Each of a drone's six arms ends in a 40 mm round spigot, held between two flat decks by a split clamp. Design one half; two make a clamp.

- The decks' inner faces are 50 mm apart, with the spigot midway.
- Four M4 bolts pass through both decks, 24 mm apart along the arm and 50 mm across it.
- At the clamp's mid-length, each deck has a 7.2 mm locating hole 25 mm off the axis, on opposite sides in the two decks.
- The spigot has a 4.2 mm radial hole at the clamp's mid-length, by which the arm's angle is set. The upper deck leaves an 8.5 mm hole above it.
- The clamp must hold the arm on the bench, before the decks are fitted.
- Full thrust bends the joint by 98 N m.
- Spigot length: 44 mm, the outer 6 mm under a seal.
- Needed: 6,000 a year, at low cost.

The bore runs straight through, so an extrusion can supply the whole section, bore included. At 6,000 a year the die pays for itself, and only sawing, drilling and tapping remain. I use 6061, anodised.

The half is 60 mm wide and 36 mm long. It stops 0.4 mm short of the middle, so the pair has a 0.8 mm gap and grips the spigot before the halves meet. That leaves 5 mm of metal over the bore, enough thread for the M4 screw that sets the arm's angle.

Four 4.5 mm holes take the through bolts. Between them lie one clear hole and one tapped M4 hole, 25 mm either side of the axis. Turned over, each clear hole meets the other half's thread. Two screws therefore close the clamp on the bench, their heads fit the decks' locating holes, and one part serves for both halves.

CAD program (CadQuery, mm):

```python
"""Clamp half."""

import cadquery as cq

TUBE_D = 40
M4_CLEAR = 4.5
BEAM_H = 50
HALF_H = BEAM_H / 2
CLAMP_W, CLAMP_L, CLAMP_GAP, CLAMP_BOLT_X, CLAMP_BOLT_Y = 60, 36, 0.8, 12, 25

tube = cq.Workplane("YZ").circle(TUBE_D / 2).extrude(CLAMP_L, both=True)

clamp = (
    cq.Workplane("XY", origin=(0, 0, CLAMP_GAP / 2))
    .box(CLAMP_L, CLAMP_W, HALF_H - CLAMP_GAP / 2, centered=(True, True, False))
    .edges("|X")
    .fillet(1)
    .cut(tube)
    .faces(">Z")
    .workplane(origin=(0, 0, 0))
    .rarray(2 * CLAMP_BOLT_X, 2 * CLAMP_BOLT_Y, 2, 2)
    .hole(M4_CLEAR, HALF_H)
)
for y, d in ((0, 4), (CLAMP_BOLT_Y, M4_CLEAR), (-CLAMP_BOLT_Y, 4)):  # M4 for the screw that sets the arm's angle; a clear and a tapped hole, which meet their opposites in the other half
    clamp = clamp.faces(">Z").workplane(origin=(0, 0, 0)).pushPoints([(0, y)]).hole(d, HALF_H)

result = clamp
```
